In a wheel hub, a motor's steel rotor drives three planet gears through this pinion. Let z = 0 be the end face of the rotor's hub, which is 42 mm outside, with a 28 mm bore 11 mm deep; a bearing lies behind that. An M5 set screw comes in radially at z = -5.

The planets have 44 teeth, module 1.5, 20°, and lie from z = 1 to 14 with their centres 49.5 mm from the axis. A fixed plate starts at z = 16. A fixed 20 mm axle runs through everything. On it runs a bronze bush, 22 mm outside and 15 mm long, which the pinion carries from z = 0 to 15 to steady the rotor.

Torque peaks at 23 N m, in both directions, at up to 500 rpm. Greased and shut in. 40 a year.

Centre distance and planet fix the teeth: 2 × 49.5 / 1.5 - 44 = 22. Each tooth meets three planets a turn, so the flanks wear first here. I choose 16MnCr5, hobbed and case hardened, with shank and bore ground afterwards.

One planet takes 23 / 0.0165 / 3 = 465 N, about 72 MPa at a tooth's root. The teeth run from z = 0 to 15 and so overlap the planets by 1 mm at each end.

The shank is 28.05 mm and 10 mm long, pressed into the 28 mm bore. That fit alone holds about 70 N m, three times the peak, without a key that reversing would loosen. The shank is also thinner than the 29.25 mm root circle, so the hob runs out over it freely. The 22 mm bore leaves 3.6 mm of steel under the teeth.

CAD program (build123d, mm):

```python
"""Sun gear. The brief's z = 0 is at z = 13 here (BELL_TOP), and the same way up. The bush in its bore runs on the axle, and steadies the rotor, here called the bell."""

from math import acos, cos, degrees, radians, sin, tan
from build123d import *

LEAD = 0.5  # lead-in chamfer
TIGHT = 0.05
HUB_MODULE = 1.5
SUN_TEETH = 22
BELL_Z = -5
SUN_Z = 14
PLANET_W = 13
SUN_SHANK = 28


def outline(*corners):
    """A sketch through corners (u, v); a third number chamfers the corner, or rounds it if negative."""
    with BuildSketch(mode=Mode.PRIVATE) as sketch:
        Polygon(*[c[:2] for c in corners], align=None)
        for u, v, size in (c for c in corners if len(c) == 3):
            corner = sketch.vertices().sort_by_distance((u, v, 0))[0]
            chamfer(corner, size) if size > 0 else fillet(corner, -size)
    return sketch.sketch


def spin(*corners, mode=Mode.ADD):
    """Revolves a half section (radius, z) about Z."""
    revolve(Plane.XZ * outline(*corners), Axis.Z, mode=mode)


def prism(sketch, z0, z1, mode=Mode.ADD):
    extrude(Plane.XY.offset(z0) * sketch, z1 - z0, dir=(0, 0, 1), mode=mode)


def gear_outline(module, teeth, backlash=0.1, tip=1.0, root=1.25):
    """Involute teeth at 20 degrees, the first one on +X."""
    pitch, base = module * teeth / 2, module * teeth / 2 * cos(radians(20))
    involute = lambda r: degrees(tan(acos(min(base / r, 1))) - acos(min(base / r, 1)))
    half = lambda r: 90 / teeth - degrees(backlash / 2 / pitch) + involute(pitch) - involute(r)
    polar = lambda r, a: (r * cos(radians(a)), r * sin(radians(a)))
    low, high = pitch - root * module, pitch + tip * module
    foot = max(low, base)
    with BuildSketch(mode=Mode.PRIVATE) as sketch:
        with BuildLine():
            edges = []
            for a in (k * 360 / teeth for k in range(teeth)):
                for side in (-1, 1):
                    edges.append(Edge.make_three_point_arc(*[polar(r, a + side * half(r)) for r in (foot, (foot + high) / 2, high)]))
                    if foot > low:
                        edges.append(Edge.make_line(polar(low, a + side * half(low)), polar(foot, a + side * half(foot))))
                edges.append(Edge.make_line(polar(high, a - half(high)), polar(high, a + half(high))))
                edges.append(Edge.make_line(polar(low, a + half(low)), polar(low, a + 360 / teeth - half(low))))
            add(edges)
        make_face()
    return sketch.sketch


def tip_r(module, teeth):
    return module * (teeth / 2 + 1)


def cut_teeth(module, teeth, backlash, z0, z1):
    with BuildSketch(Plane.XY.offset(z0), mode=Mode.PRIVATE) as gaps:
        Circle(tip_r(module, teeth) + 1)
        add(gear_outline(module, teeth, backlash, tip=1.05), mode=Mode.SUBTRACT)
    prism(gaps.sketch_local, z0, z1, Mode.SUBTRACT)


BELL_TOP = BELL_Z + 18
SUN_FOOT, SUN_TOP, SUN_BORE, HUB_BACKLASH = BELL_Z + 8, SUN_Z + PLANET_W + 1, 22, 0.1


def sun_gear_blank():
    shank, r = (SUN_SHANK + TIGHT) / 2, tip_r(HUB_MODULE, SUN_TEETH)
    with BuildPart() as part:
        spin((SUN_BORE / 2, SUN_FOOT), (shank, SUN_FOOT, LEAD), (shank, BELL_TOP), (r, BELL_TOP), (r, SUN_TOP), (SUN_BORE / 2, SUN_TOP, LEAD))
    return part.part


with BuildPart() as part:
    add(sun_gear_blank())
    cut_teeth(HUB_MODULE, SUN_TEETH, HUB_BACKLASH, BELL_TOP, SUN_TOP)

result = part.part
```
